One piece on a 43 mm cat ball has to cover the charging socket, work as the push button and never come off, even at a 60 N pull. From the ball's centre in mm, z forward: it fills a 21 mm opening with a 0.2 deep groove at z = 17.2 and a floor at z = 16.6, round a collar of radius 8.2 that ends at z = 17.7. A 2.4 mm plunger, 2.5 off the axis, floats up to z = 19 and turns relative to this piece. From the floor a window 11.6 wide slopes outward at 42 degrees to the shell's inside, radius 19.2, where a 2.6 mm peg stands at radius 12. The core turns inside at radius 17.2. A fingernail opens it, at a notch in the opening's edge opposite the peg, and it must then lie clear of the charging plug, 12.35 x 6.5 and centred 2.5 off the axis; 300,000 a year.

Cover, button and hinge all need to bend, so I mould them as one piece of silicone, 60 Shore A, by compression.

The skirt plugs into the opening. Its bead is 0.45 mm high for a 0.2 mm groove, and with the collar behind it the rubber is squeezed by about 9 %. That seals out hair and still yields to a nail.

Since the plunger circles under the cap, the pad that presses it is round, with a radius of 4.5 mm, and hangs at z = 19.3, just clear until a thumb comes. A sunk power sign 0.5 mm deep shows the thumb where to push.

The tether is a flat loop 1.5 mm thick that drops over the peg and slides out 6 mm, enough to lay the cap aside. A barb could be pulled through its hole, but a loop has to tear or break its peg. Its two 4.2 mm legs see 60 / 12.6 = 4.8 MPa.

The part in CadQuery (millimetres):

```python
"""Cap. Silicone of 60 Shore A. It is the button, and covers the charging socket."""

import math
import cadquery as cq

ROOT = 0.3  # radius of the inside corners that carry load
BALL_R = 43 / 2
CAP_R = 21 / 2
SIGN_R, SIGN_WIDTH, SIGN_DEPTH = 3.65, 0.9, 0.5  # the sunk power sign, by which a thumb finds the button
SIGN_GAP = 28  # degrees each side of the bar
SIGN_BAR = (-1.7, 4.2)
SEAM_BLEND = 0.15
ROOM_R = 19.2
WELL_Z = 16.6
COLLAR_R = 8.2
CAP_ROOM_R, CAP_GROOVE, CAP_BEAD_Z = 20.3, 0.2, 17.2
CAP_SQUEEZE = 0.25  # the bead is so much higher than its groove is deep; the collar backs the skirt, which is squeezed by 9 %
CAP_PAD_R, CAP_PAD_Z = 4.5, 19.3  # presses the plunger at any angle of the shell
TETHER_T, TETHER_LEG, TETHER_TRAVEL = 1.5, 4.2, 6
TETHER_SLOPE = 42  # degrees; so it runs down from the skirt to touch the wall
HOOK_R, HOOK_D, TETHER_PLAY = 12, 2.6, 0.15  # the peg, and the play beside it and in the window


def polar(r, angle):
    return (r * math.cos(math.radians(angle)), r * math.sin(math.radians(angle)))


def on_ball(ball_r, r):
    """The point (r, z) of a sphere's front half that lies r from the axis."""
    return (r, math.sqrt(ball_r**2 - r**2))


TETHER_R, EYE_R = ROOM_R - TETHER_T, HOOK_D / 2 + TETHER_PLAY  # the tether's belly, and half the gap between its legs
EYE_LATITUDE = math.degrees(math.acos((HOOK_R + HOOK_D / 2) / TETHER_R) - (TETHER_TRAVEL - EYE_R) / TETHER_R)  # the centre of its bow


def bead(r, z, height, half=0.5):
    """A snap bead on a round wall, with a ramp on each side, from below upward."""
    return [(r, z - half), (r + height, z), (r, z + half)]


def tether_face(depth, r):
    """A face of the tether, `depth` under its back: the point of its straight run at radius r, and the point where it turns on to its sphere."""
    bend = polar(ROOM_R - depth, 90 - TETHER_SLOPE)
    return (r, bend[1] + (bend[0] - r) * math.tan(math.radians(TETHER_SLOPE))), bend


edge, skirt, pad = on_ball(BALL_R, CAP_R), on_ball(CAP_ROOM_R, COLLAR_R), on_ball(CAP_ROOM_R, CAP_PAD_R + 0.5)
cap = (
    cq.Workplane("XZ")
    .moveTo(0, BALL_R)
    .threePointArc(on_ball(BALL_R, CAP_R / 2), edge)
    .polyline(
        [
            *bead(CAP_R, CAP_BEAD_Z, CAP_GROOVE + CAP_SQUEEZE)[::-1],
            (CAP_R - 0.2, WELL_Z),
            (COLLAR_R + ROOT, WELL_Z),
            (COLLAR_R, WELL_Z + ROOT),
            skirt,
        ],
        includeCurrent=True,
    )
    .threePointArc(on_ball(CAP_ROOM_R, (skirt[0] + pad[0]) / 2), pad)
    .polyline([(CAP_PAD_R, CAP_PAD_Z), (0, CAP_PAD_Z)], includeCurrent=True)
    .close()
    .revolve(360, (0, 0, 0), (0, 1, 0))
    .edges(cq.selectors.NearestToPointSelector((0, 0, edge[1])))
    .fillet(0.2)
    .edges(cq.selectors.NearestToPointSelector((0, 0, skirt[1])))
    .fillet(ROOT)
)

# power sign, of even depth
outer, inner = SIGN_R + SIGN_WIDTH / 2, SIGN_R - SIGN_WIDTH / 2
sign = (
    cq.Workplane("XY")
    .workplane(offset=BALL_R)
    .moveTo(*polar(outer, 90 + SIGN_GAP))
    .threePointArc((0, -outer), polar(outer, 90 - SIGN_GAP))
    .tangentArcPoint(polar(inner, 90 - SIGN_GAP), relative=False)
    .threePointArc((0, -inner), polar(inner, 90 + SIGN_GAP))
    .tangentArcPoint(polar(outer, 90 + SIGN_GAP), relative=False)
    .close()
    .pushPoints([(0, sum(SIGN_BAR) / 2)])
    .slot2D(SIGN_BAR[1] - SIGN_BAR[0] + SIGN_WIDTH, SIGN_WIDTH, 90)
    .extrude(-3 * SIGN_DEPTH)
    .cut(cq.Workplane("XY").sphere(BALL_R - SIGN_DEPTH).rotate((0, 0, 0), (0, 1, 0), 90))
)
cap = cap.cut(sign)
cap = (
    cap.edges()
    .filter(
        lambda e: e.positionAt(0.5).Length > BALL_R - 0.01
        and e.positionAt(0.5).z > CAP_ROOM_R
        and e.geomType() != "CIRCLE"
    )
    .fillet(SEAM_BLEND)
)

# tether: a leaf that follows the shell's inside, cut to a loop
back, belly = tether_face(0, CAP_R - ROOT), tether_face(TETHER_T, COLLAR_R + ROOT)
leaf = (
    cq.Workplane("XZ")
    .polyline([belly[1], belly[0], (belly[0][0], CAP_BEAD_Z), (back[0][0], CAP_BEAD_Z), *back])
    .threePointArc(polar(ROOM_R, (90 - TETHER_SLOPE) / 2), (ROOM_R, 0))
    .lineTo(TETHER_R, 0)
    .threePointArc(polar(TETHER_R, (90 - TETHER_SLOPE) / 2), belly[1])
    .close()
    .revolve(120, (0, 0, 0), (0, 1, 0))
    .edges()
    .filter(lambda e: e.geomType() == "CIRCLE" and abs(e.Center().z - belly[0][1]) < 1e-4)
    .fillet(2 * ROOT)
    .rotate((0, 0, 0), (0, 0, 1), 120)
)
loop = (
    cq.Workplane("XY")
    .transformed(rotate=(0, EYE_LATITUDE - 90, 0))
    .center(BALL_R / 2, 0)
    .slot2D(BALL_R + 2 * (EYE_R + TETHER_LEG), 2 * (EYE_R + TETHER_LEG))
    .slot2D(BALL_R + 2 * EYE_R, 2 * EYE_R)
    .extrude(BALL_R)
)

result = cap.union(leaf.intersect(loop))
```
